Four wires, each 1.5 mm over the insulation, leave a splash-exposed servo case through a notch in its 1.5 mm end wall, and this part must seal and guide them. The notch is 7.4 mm wide; measured inward from the wall's outer face, it is 2.8 mm high for the first 0.5 mm, where the cover's lip closes it, and 3.5 mm high beyond 0.88 mm, with the seam's 0.5 mm sealing ring crossing in between. The part goes in from the open side before the cover is fitted, must stay put when the lead is tugged, may stand out 8 mm within a channel 10 mm wide, meets grease and water, and is needed 3,000 times a year.

Sealing wires and notch together needs a soft part squeezed on all sides. Nitrile rubber stands the grease, and moulding forms the four holes round a comb of pins.

The holes are 1.3 mm, so each grips its 1.5 mm wire. At 1.6 mm pitch all four fit within the 7.4 mm neck, though only 0.3 mm of rubber stands between holes.

A bead of 8.4 x 4.1 mm fills the inner part of the notch. It is squeezed by 12 % in width and 15 % in height when the cover closes, and it backs the seam's ring where that crosses the gap.

Flanges 8.8 mm wide, one inside and one outside the wall, hold the part against a tug either way. Outside, a 4 mm nose with 1 degree of draft supports the wires where they bend. The whole stands out 5.7 mm.

The model, in CadQuery:

```python
"""Grommet. Its origin is on the case's end face, between the middle wires; Z runs outward."""

import cadquery as cq

LENGTH = 40
LIP = 0.5
GLAND_W = 0.38
GLAND_H = 0.7
BAY_L = 37
WIRE_PITCH, WIRE_HOLE = 1.6, 1.3  # each hole grips and seals its wire
WIRE_Y = [(k - 1.5) * WIRE_PITCH for k in range(4)]
NECK_W, NECK_H, NECK_PLAY = 7.4, 2.8, 0.3
BEAD_W, BEAD_H = 8.4, 4.1  # as moulded; the notch and the cover squeeze it by 12 and 15 %
FLANGE_W, FLANGE_H, FLANGE_T, FLANGE_R, INNER_FLANGE_T = 8.8, 4.2, 1.4, 0.6, 1
NOSE_W, NOSE_H, NOSE_L, NOSE_R, NOSE_DRAFT, NOSE_BLEND = 7.4, 3, 4, 1.4, 1, 0.25
ON_BASE = (True, True, False)


def rounded_rect(width, height, radius):
    return cq.Sketch().rect(width, height).vertices().fillet(radius)


def wire_holes():
    return cq.Workplane("XY").pushPoints([(y, 0) for y in WIRE_Y]).circle(WIRE_HOLE / 2)


wall, nose_z = (LENGTH - BAY_L) / 2, NECK_PLAY + FLANGE_T

flange = (
    cq.Workplane("XY", origin=(0, 0, NECK_PLAY))
    .placeSketch(rounded_rect(FLANGE_W, FLANGE_H, FLANGE_R))
    .extrude(FLANGE_T)
    .faces("|Z")
    .edges()
    .fillet(FLANGE_R / 2)
)
nose = (
    cq.Workplane("XY", origin=(0, 0, nose_z))
    .placeSketch(rounded_rect(NOSE_W, NOSE_H, NOSE_R))
    .extrude(NOSE_L, taper=NOSE_DRAFT)
)
nose_foot = cq.selectors.BoxSelector(
    (-NOSE_W / 2 - 0.1, -NOSE_H / 2 - 0.1, nose_z - 0.1),
    (NOSE_W / 2 + 0.1, NOSE_H / 2 + 0.1, nose_z + 0.1),
)
part = flange.union(nose)
part = part.faces(">Z").edges().fillet(FLANGE_R / 3)
part = part.edges(nose_foot).fillet(NOSE_BLEND)

# neck, inner flange, and a bead that seals the notch and carries the case ring across it
neck = cq.Workplane("XY", origin=(0, 0, -wall)).box(
    NECK_W, NECK_H, wall + NECK_PLAY, centered=ON_BASE
)
bead = cq.Workplane("XY", origin=(0, -GLAND_H / 2, -wall)).box(
    BEAD_W, BEAD_H, wall - LIP - GLAND_W, centered=ON_BASE
)
inner_flange = (
    cq.Workplane("XY", origin=(0, 0, -wall - INNER_FLANGE_T))
    .placeSketch(rounded_rect(FLANGE_W, NECK_H + 2 * GLAND_H, FLANGE_R))
    .extrude(INNER_FLANGE_T)
)
part = part.union(neck).union(bead).union(inner_flange)

result = part.cut(wire_holes().extrude(2 * NOSE_L, both=True))
```
